Design the front of the charger's sealed room. Datum: housing centre and wall face.

The base meets it at Z 46.5 below Y −85, rising straight to Z 75 at Y 117. At its foot two horns, 92 mm apart, flank the cable entries. The base's tongue, 1.6 wide and 1.8 mm high, passes 11 mm inside M5 bolts at (±78.5, 90) and (±69, −114); a 4 × 4.4 mm sponge goes between. The board sits at Z 97.6 on 2.9 mm screws at (69, −14), (22, −110), (−28, −112), (−65, −63), (±47, 86), (−28, 121).

A parking cup 73 mm across enters at Y 42, rising inward at 45°; the parked connector hooks a 9 mm wide spur behind the mouth's lower edge. A light bar, 38 × 6.5 mm, shows at Y 116. The 14 mm lead rises at X 56, Z 74.5; grips with screws 28 mm apart hold it at Y −101 against 200 N. An outer cover has seven hooks, 12 × 1.3 mm, round the rim, and a tab at X 0, Y −147.7, Z 70 for a 2.9 mm screw from below.

Jets, 20 J blows, −25 to +50 °C; 30,000 yearly.

Most of this part is a carrier, so I mould it in flame-retardant PC with a 2.5 mm wall: bosses, slots and groove come from one tool, and the plastic insulates the mains.

The gasket groove is 4.5 mm deep, which leaves 2.7 mm over the tongue for the sponge. Three ribs on each side stiffen the flange outside it. The lead is clamped in a bay outside the sealed room and enters through a single 17 mm hole. Each grip post takes 100 N at 21 mm from its foot, about 45 MPa if it stood alone, so a rib backs it.

A cup at 45° cannot be drawn with this mould. The body has only its mouth, with a channel behind for adhesive, and the light bar's opening has the same. The cover's hooks pass through slots in the 2 mm flange and catch on barbs 0.75 mm high, whose 45° backs let them be prised off.

The model, in build123d:

```python
"""Body."""

import math
from functools import cache
from build123d import *

HALF_W, HALF_H, DEPTH, FULL = 100.5, 152.5, 115, 2.8  # FULL: exponent of the oval outline
SEAM_LOW, SEAM_HIGH, KNEE_LOW, KNEE_HIGH, KNEE_R = 46.5, 75, -85, 117, 10  # the seam climbs between two knees
WALL = 2.5
FLANGE = 2
DRAFT = 0.6
COVE, ROOT = 1.2, 0.6  # inside radii between walls, and at the roots of ribs and grooves
FASCIA_ROWS = [
    (101, 153.5, -153, FULL, 35, 35),
    (HALF_W, 152.8, -HALF_H, FULL, 49, 70),
    (100, 152, -152, FULL, 68, 87),
    (98.5, 149.5, -150.5, FULL, 88, 98),
    (95, 143.5, -147, FULL, 103, 108),
    (86, 132, -136, FULL, 112.5, 113),
    (70, 110, -112, FULL, 114.5, 113.7),
    (45, 70, -75, FULL, 114.8, 114.5),
    (20, 30, -35, FULL, DEPTH, DEPTH)]
ENTRY_W = 92
CHIN_Y, CHIN_Z, CHIN_R, CHIN_LIP = -124, 86, 12, 4
SEAL_INSET, SEAL_BOTTOM, SIDE_R, CORNER_R, DETOUR = 10, -130.5, 550, 75, 11
GROOVE = 4.5
GROOVE_W = 4.7
UPPER_BOLT, LOWER_BOLT, BOLT_BOSS, BOLT_GRIP = (78.5, 90), (69, -114), 11, 9
GRIP_PITCH = 28
GRIP_EAR = 3.5
GRIP_PILOT = 2.7
FRONT, FRONT_R, DOME_DRAFT, PLATEAU = 108, 7, 3, 113.5
SHIELD_Y, SHIELD_R, SHIELD_TOP, SHIELD_TIP_Y, SHIELD_TIP_R = 47, 55, 99, -9, 18
BADGE_Y, BADGE_W, BADGE_H = -60, 94, 48
LIGHT_Y, LIGHT_W, LIGHT_H, LIGHT_FLANGE, PIP_PITCH = 116, 38, 6.5, 3, 24
HOLSTER_Y, HOLSTER_TILT, HOLSTER_R, HOLSTER_FLAT, HOLSTER_DEPTH, HOLSTER_FLANGE = 42, 45, 36.5, 29.5, 54, 5
HOOK_ANGLES = (-40, 14, 52, 90, 128, 166, 220)
HOOK_W = 12
HOOK_T = 1.3
HOOK_INSET = 3.2
BARB = 0.75
BARB_W = 4.5
HOOK_PLAY = 0.25
RIB_YS = (-40, 22, 60)
TAB_Y = -147.7
TAB_T = 2.2
TAB_HOLE_Z = 70
LEAD_X = 56
LEAD_Z = 74.5
LEAD_HOLE = 17
LEAD_GRIP_Y = -101
BAY_X, BAY_Y, LEAD_SWAY = 34.5, -88, 7  # the corner that the body leaves free for the lead; its play in the chin
GLUE_W, GLUE_DEPTH = 1.5, 0.4  # channels for the adhesive that holds and seals holster and light guide
BOARD_Z = 97.6
GUARD_SCREWS = [(-69, -14), (-22, -110), (28, -112), (65, -63)]
BOARD_SCREWS = [(-47, 86), (47, 86), (28, 121)]
BOARD_PROPS = [(-34, -29), (40, -29), (-56, 30)]
PILOT = 2.4  # for 2.9 mm thread-forming screws
HOLSTER_LIP = 6
SPUR_W = 9
AT_BOARD = Pos(Z=BOARD_Z) * Rot(Y=180)
AT_HOLSTER = Pos(0, HOLSTER_Y, PLATEAU - WALL) * Rot(X=HOLSTER_TILT) * Rot(Y=180)
AT_LEAD_GRIP = Pos(LEAD_X, LEAD_GRIP_Y, LEAD_Z)
BOLTS = [(side * x, y) for x, y in (UPPER_BOLT, LOWER_BOLT) for side in (-1, 1)]
GRIP_HOLES = [Pos(X=side * GRIP_PITCH / 2) for side in (-1, 1)]
CUT, KEEP = Mode.SUBTRACT, Mode.INTERSECT


def tan(degrees):
    return math.tan(math.radians(degrees))


def post(d, root, tip, draft=DRAFT, mode=Mode.ADD):
    """A round boss or hole along Z, d across at its tip and wider toward its root."""
    length, plane = abs(tip - root), Plane((0, 0, root), x_dir=(1, 0, 0), z_dir=(0, 0, tip - root))
    add(Solid.make_cone(d / 2 + length * tan(draft), d / 2, length, plane) if draft
        else Solid.make_cylinder(d / 2, length, plane), mode=mode)


def rib(dx, dy, root, tip, draft=DRAFT, mode=Mode.ADD):
    """A square rib or pocket along Z, dx by dy at its tip and wider toward its root."""
    length = abs(tip - root)
    more = 2 * length * tan(draft)
    shape = Solid.extrude_taper(Face.make_rect(dx + more, dy + more), (0, 0, length), draft)
    add(Pos(Z=root) * Rot(X=180 * (tip < root)) * shape, mode=mode)


def pad(outline, z0, z1, draft=0, mode=Mode.ADD):
    """An outline at z0, raised to z1 with draft."""
    with BuildPart() as part:
        with BuildSketch(Plane.XY.offset(z0)):
            add(outline)
        extrude(amount=z1 - z0, taper=draft)
    add(part.part, mode=mode)


def prism(points, width=400, plane=Plane.YZ):
    with BuildPart() as part:
        with BuildSketch(plane):
            Polygon(*points, align=None)
        extrude(amount=width / 2, both=True)
    return part.part


def rise(y, blend=0):
    """0 below the low knee, 1 above the high one."""
    return 0.5 + (math.hypot(y - KNEE_LOW, blend) - math.hypot(y - KNEE_HIGH, blend)) / (2 * (KNEE_HIGH - KNEE_LOW))


def seam(y):
    return SEAM_LOW + (SEAM_HIGH - SEAM_LOW) * rise(y)


def behind(lift=0, knee=0):
    """All that lies on the wall's side of the seam, lifted by so much; knee is a radius at its two bends."""
    block = prism([(-250, -100), (250, -100), *[(y, seam(y) + lift) for y in (250, KNEE_HIGH, KNEE_LOW, -250)]])
    return block.fillet(knee, block.edges().filter_by(Axis.X).filter_by_position(Axis.Y, -HALF_H, HALF_H)) if knee else block


def over_seam(part, lift):
    """The edges within the outline that lie so far over the seam."""
    return part.edges().filter_by(lambda e: all(abs(p.Z - seam(p.Y) - lift) < 0.05 and abs(p.X) < HALF_W for p in e.vertices()))


def oval(angle, half=HALF_W, top=HALF_H, bottom=-HALF_H, full=FULL, low=0, high=0):
    """A point of the outline that one row describes."""
    c, s = math.cos(math.radians(angle)), math.sin(math.radians(angle))
    n, reach = (full, top) if s > 0 else (FULL, -bottom)
    r = (abs(c) ** n + abs(s) ** n) ** (-1 / n)
    y = reach * r * s
    return Vector(half * r * c, y, low + (high - low) * rise(y, 8))


def ring(points):
    """A closed curve from the bottom round by the right, in two halves."""
    mid, step = len(points) // 2, lambda k: (points[k + 1] - points[k - 1]) / 2
    return Wire([Edge.make_spline((points * 2)[a:a + mid + 1], [step(a), step(b)], parameters=list(range(mid + 1)), scale=False)
                 for a, b in ((0, mid), (mid, 0))])


def skin(rows, wall=0):
    """The smooth solid that rows describe, their corners rounded off; with wall, the room inside it."""
    rows = [[p + (q - p) * k / 4 for p, q in zip(a, b)] for a, b in zip(rows, rows[1:]) for k in range(4)] + rows[-1:]
    for _ in range(3):
        rows = [rows[0], *([(p + 2 * q + r) / 4 for p, q, r in zip(*three)] for three in zip(rows, rows[1:], rows[2:])), rows[-1]]
    grid, rings = [[oval(a, *row) for a in range(-90, 270, 6)] for row in rows], []
    for before, here, after in zip([grid[0], *grid], grid, [*grid[1:], grid[-1]]):
        points = [p - ((here * 2)[j + 1] - here[j - 1]).cross(after[j] - before[j]).normalized() * wall for j, p in enumerate(here)]
        end = here is before or here is after
        rings.append(ring([Vector(p.X, p.Y, points[0].Z) for p in points] if end else points))
    return Solid.make_loft(rings)


def drum(*ends):
    """A straight-sided oval between two (inset from the outline, Z)."""
    return Solid.make_loft([ring([oval(a, HALF_W - i, HALF_H - i, i - HALF_H, FULL, z, z) for a in range(-90, 270, 6)]) for i, z in ends])


@cache
def plan(inset, corner=8):
    """The line of the seal, which passes inside the lid bolts, moved in by inset."""
    half, top, detour = HALF_W - SEAL_INSET - corner, HALF_H - SEAL_INSET - corner, DETOUR + corner
    with BuildSketch() as outline:
        Rectangle(2 * HALF_W, 2 * top)
        for side in (-1, 1):
            with Locations(Pos(X=side * (SIDE_R - corner - half)) * Rot(Z=90)):
                Circle(SIDE_R - corner, mode=KEEP)
        fillet(outline.vertices(), CORNER_R - corner)
        with Locations((0, SEAL_BOTTOM + corner - 50)):
            Rectangle(200, 100, mode=CUT)
        with Locations(*[Pos(x, y) * Rot(Z=180 * (x < 0)) for x, y in BOLTS[:2]]):
            Circle(detour, mode=CUT)
        with Locations(*[(x + math.copysign(50 - detour, x), y + detour - 50) for x, y in BOLTS[2:]]):
            RectangleRounded(100, 100, detour, mode=CUT)
        offset(amount=corner - inset)
    return outline.sketch


def dee(r, flat, corner=0):
    """A circle with a flat top."""
    with BuildSketch() as outline:
        with Locations(Rot(Z=90)):
            Circle(r)
        with Locations((0, flat + r)):
            Rectangle(2 * r, 2 * r, mode=CUT)
        if corner:
            fillet(outline.vertices(), corner)
    return outline.sketch


def panels(more=0, corner=0):
    """The shield round the holster and the badge below it."""
    lean = math.degrees(math.asin((SHIELD_R - SHIELD_TIP_R) / (SHIELD_Y - SHIELD_TIP_Y)))
    arcs = [(SHIELD_TIP_Y, SHIELD_TIP_R + more), (SHIELD_Y, SHIELD_R + more)]
    low, high = [Vector(0, y) + Vector(r, 0).rotate(Axis.Z, -lean) for y, r in arcs]
    top = Vector(math.sqrt((SHIELD_R + more) ** 2 - (SHIELD_TOP + more - SHIELD_Y) ** 2), SHIELD_TOP + more)
    with BuildSketch() as outlines:
        with BuildLine():
            Line(low, high)
            RadiusArc(top, high, SHIELD_R + more)
            mirror(about=Plane.YZ)
            RadiusArc(low, (-low.X, low.Y), SHIELD_TIP_R + more)
            Line(top, (-top.X, top.Y))
        make_face()
        if corner:
            fillet(outlines.vertices().group_by(Axis.Y)[-1], corner)
        with Locations((0, BADGE_Y)):
            RectangleRounded(BADGE_W + 2 * more, BADGE_H + 2 * more, 9 + more)
    return outlines.sketch


def light_bar(more=0):
    with BuildSketch() as outline:
        with Locations((0, LIGHT_Y)):
            SlotOverall(LIGHT_W + 2 * more, LIGHT_H + 2 * more)
    return outline.sketch


def chin_zone(more=0):
    with BuildPart() as zone:
        with BuildSketch(Plane.YZ):
            y, z = CHIN_Y + more, CHIN_Z + more
            corners = Polygon((-200, 0), (y + z * tan(1), 0), (y, z), (-200, z), align=None).vertices()
            fillet(corners.sort_by_distance((y, z))[0], CHIN_R + more)
        extrude(amount=HALF_H, both=True)
    return zone.part


def pocket(more=0):
    """The holster's room along its own axis, grown by so much."""
    with BuildPart() as room:
        pad(dee(HOLSTER_R + more, HOLSTER_FLAT + more, 8 + more), -HOLSTER_DEPTH, HOLSTER_DEPTH + more, 1)
        fillet(room.edges().group_by(Axis.Z)[-1], 1.5 + more)
    return room.part


def hook_places():
    """On the seam, at each hook's outer face, with X pointing outward."""
    for angle in HOOK_ANGLES:
        p, way = oval(angle), oval(angle + 1) - oval(angle - 1)
        yield Plane((p.X, p.Y, seam(p.Y)), x_dir=(way.Y, -way.X, 0), z_dir=(0, 0, 1)).location * Pos(X=-HOOK_INSET)


def bolt_places():
    """Where the bosses of base and body meet."""
    return [Pos(x, y, round(seam(y) - 1, 1)) for x, y in BOLTS]


def underside_holes():
    """The holes that enter the body from below: two for the lead, one for the fascia's screw."""
    with BuildPart() as holes:
        with Locations(Pos(LEAD_X, 0, LEAD_Z) * Rot(X=-90)):
            post(LEAD_HOLE, -HALF_H, BAY_Y + WALL + 1, 0)
        with BuildSketch(Plane.XZ.offset(-CHIN_Y - 8)):
            with Locations((LEAD_X + LEAD_SWAY / 2, LEAD_Z)):
                SlotOverall(LEAD_HOLE + LEAD_SWAY + 0.2, LEAD_HOLE + 0.1)
        extrude(amount=80, taper=-DRAFT)
        with Locations(Pos(Z=TAB_HOLE_Z) * Rot(X=-90)):
            post(6.5, -HALF_H - 40, TAB_Y + 1)
            post(PILOT, TAB_Y, TAB_Y + 12, 0)
    return holes.part


def dome(wall):
    """The body's raised middle, or with wall the room inside it."""
    with BuildPart() as part:
        pad(plan(4 + wall, 16), SEAM_LOW, FRONT - wall, DOME_DRAFT)
        fillet(part.faces().sort_by(Axis.Z)[-1].edges(), FRONT_R - wall)
        add(behind(GROOVE + 1 - wall), mode=CUT)
        with BuildPart(mode=CUT) as bay:
            with Locations((BAY_X + 50.5, BAY_Y - 50.5)):
                rib(100 + 2 * wall, 100 + 2 * wall, DEPTH, SEAM_LOW - 1, 1)
            fillet(bay.edges().sort_by_distance((BAY_X, BAY_Y, LEAD_Z))[0], WALL + wall)
        fillet(part.edges(Select.NEW).filter_by_position(Axis.Z, SEAM_HIGH, DEPTH), COVE)
        pad(panels(-wall, 2 * WALL - wall), FRONT - wall, PLATEAU - wall, 2)
        front = part.faces().filter_by_position(Axis.Z, FRONT - wall - 0.01, FRONT - wall + 0.01).sort_by(SortBy.AREA)[-1]
        fillet(front.inner_wires().edges(), COVE)
        badge, shield = part.faces().group_by(Axis.Z)[-1].sort_by(Axis.Y)
        fillet(badge.edges() + ([] if wall else shield.edges()), 1)  # the shield's inside stays square for the holster's flange
    return part.part


def holster_mouth(more=0):
    room = (Pos(Z=WALL - PLATEAU) * AT_HOLSTER * pocket(more)).split(Plane.XY, Keep.BOTTOM)
    return room.faces().sort_by(Axis.Z)[-1]


with BuildPart() as lip:  # the chin runs on between the base's horns
    add(drum((0.8, SEAM_LOW - CHIN_LIP), (0.3, SEAM_LOW + 1)))
    add(drum((2.8, SEAM_LOW - CHIN_LIP - 1), (3, SEAM_LOW + 2)), mode=CUT)
    with Locations((0, -HALF_H)):
        rib(ENTRY_W - 2, 40, SEAM_LOW + 2, SEAM_LOW - CHIN_LIP - 1, 2, KEEP)
with BuildPart() as rim:  # the bead over the gasket's groove, the dome on it, and the ribs that stiffen the flange
    add([behind(GROOVE + WALL, KNEE_R), dome(0)])
    fillet(over_seam(rim, GROOVE + WALL), COVE)
    pad(plan(-4.4), SEAM_LOW, DEPTH, DRAFT, KEEP)
    add(behind(FLANGE))
    fillet(over_seam(rim, FLANGE), ROOT)
    pad(plan(-6), SEAM_LOW, DEPTH, mode=KEEP)
    for y in RIB_YS:
        reach = HALF_W * (1 - (abs(y) / HALF_H) ** FULL) ** (1 / FULL) - WALL - 0.8
        with Locations((0, y, seam(y))):
            add(prism([(-reach, 0), (reach, 0), (reach - 0.3, 9), (reach - 14, 14), (14 - reach, 14), (0.3 - reach, 9)], 1.4, Plane.XZ))
    add(behind(1), mode=CUT)
with BuildPart() as body:
    add(skin(FASCIA_ROWS))
    add(behind(FLANGE) + chin_zone(), mode=KEEP)
    add(behind(), mode=CUT)
    add(drum((4.2, SEAM_LOW), (3.7, CHIN_Z + 4)) - behind(FLANGE), mode=CUT)
    add([lip.part, rim.part])
    with BuildPart(mode=CUT) as room:  # the room and the gasket's groove
        pad(plan(-GROOVE_W / 2), SEAM_LOW - 1, FRONT, DRAFT)
        pad(plan(GROOVE_W / 2), SEAM_LOW - 1, FRONT, -DRAFT, CUT)
        pad(plan(4), SEAM_LOW - 1, FRONT, DRAFT)
        add(behind(GROOVE, KNEE_R), mode=KEEP)
        fillet(over_seam(room, GROOVE), ROOT)
        add(dome(WALL))
    with Locations(*bolt_places()):
        post(BOLT_BOSS, 2, 0)
        post(BOLT_BOSS - 0.4, 2, BOLT_GRIP)
        post(5.5, BOLT_GRIP, 0, mode=CUT)
    with Locations(*[at * Pos(X=(BARB - HOOK_T - HOOK_PLAY) / 2) for at in hook_places()]):
        Box(BARB + HOOK_T + HOOK_PLAY, HOOK_W + 1.5, 20, mode=CUT)
    with BuildSketch(Plane.XZ, mode=Mode.PRIVATE) as barb:  # 32 degrees to go on, 45 to be prised off
        Polygon((-0.5, 0.1), (0.1, 0.1), (BARB, BARB), (BARB, BARB + 0.1), (0.1, FLANGE - 0.1), (-0.5, FLANGE - 0.1), align=None)
    barbs = []
    for at in hook_places():
        half = Plane(at).y_dir * BARB_W / 2
        half.Z = seam(at.position.Y + half.Y) - at.position.Z
        barbs.append(Solid.extrude(Pos(-half) * at * Pos(X=-HOOK_T - HOOK_PLAY) * barb.sketch.face(), 2 * half))
    add(barbs)
    with Locations(*[AT_LEAD_GRIP * at for at in GRIP_HOLES]):
        floor = SEAM_LOW + GROOVE + WALL - LEAD_Z
        post(7.5, floor, -GRIP_EAR)
        with Locations((0, 8.5)):
            rib(1.6, 11, floor, -GRIP_EAR - 0.5)  # carries a pull on the lead into the wall
        post(GRIP_PILOT, -GRIP_EAR, floor, 0.5, CUT)
    with Locations((0, TAB_Y + TAB_T + 4.15)):  # lug for the fascia's screw
        rib(6.5, 8, SEAM_LOW + 1, TAB_HOLE_Z + 3.5)
        rib(2.8, 4, SEAM_LOW, TAB_HOLE_Z - 3.5, mode=CUT)
    with Locations(AT_BOARD):
        with Locations(*GUARD_SCREWS, *BOARD_SCREWS):
            post(6.5, BOARD_Z - FRONT + 1.5, 0)
            post(PILOT, 0, -8.6, 0, CUT)
        with Locations(*BOARD_PROPS):
            post(2.5, BOARD_Z - FRONT + 1.5, 0)
    with BuildPart():  # bead that locates the holster
        pad(holster_mouth(HOLSTER_FLANGE + 1.3) - holster_mouth(HOLSTER_FLANGE + 0.2), PLATEAU - WALL, PLATEAU - WALL - 1.5)
        Box(200, 2 * HOLSTER_Y, 400, mode=KEEP)
    for outline, flange, z in ((holster_mouth, HOLSTER_FLANGE, PLATEAU - WALL), (light_bar, LIGHT_FLANGE, FRONT - WALL)):
        pad(outline((flange + GLUE_W) / 2) - outline((flange - GLUE_W) / 2), z, z + GLUE_DEPTH, mode=CUT)
    pad(light_bar(0.1), FRONT - WALL, FRONT, mode=CUT)
    with Locations((0, LIGHT_Y)), GridLocations(0, PIP_PITCH, 1, 2):
        post(1.6, FRONT, FRONT + 1, 20)  # pips above and below the light bar
    pad(holster_mouth(), PLATEAU - WALL, PLATEAU, mode=CUT)
    fillet(body.faces().group_by(Axis.Z)[-1].sort_by(Axis.Y)[-1].inner_wires()[0].edges(), 1.5)
    with Locations((0, holster_mouth().bounding_box().min.Y, PLATEAU - WALL / 2)):
        Box(SPUR_W + 5, 2 * HOLSTER_LIP, WALL)  # the connector's spur hooks behind this lip
    add(underside_holes(), mode=CUT)

result = body.part
```
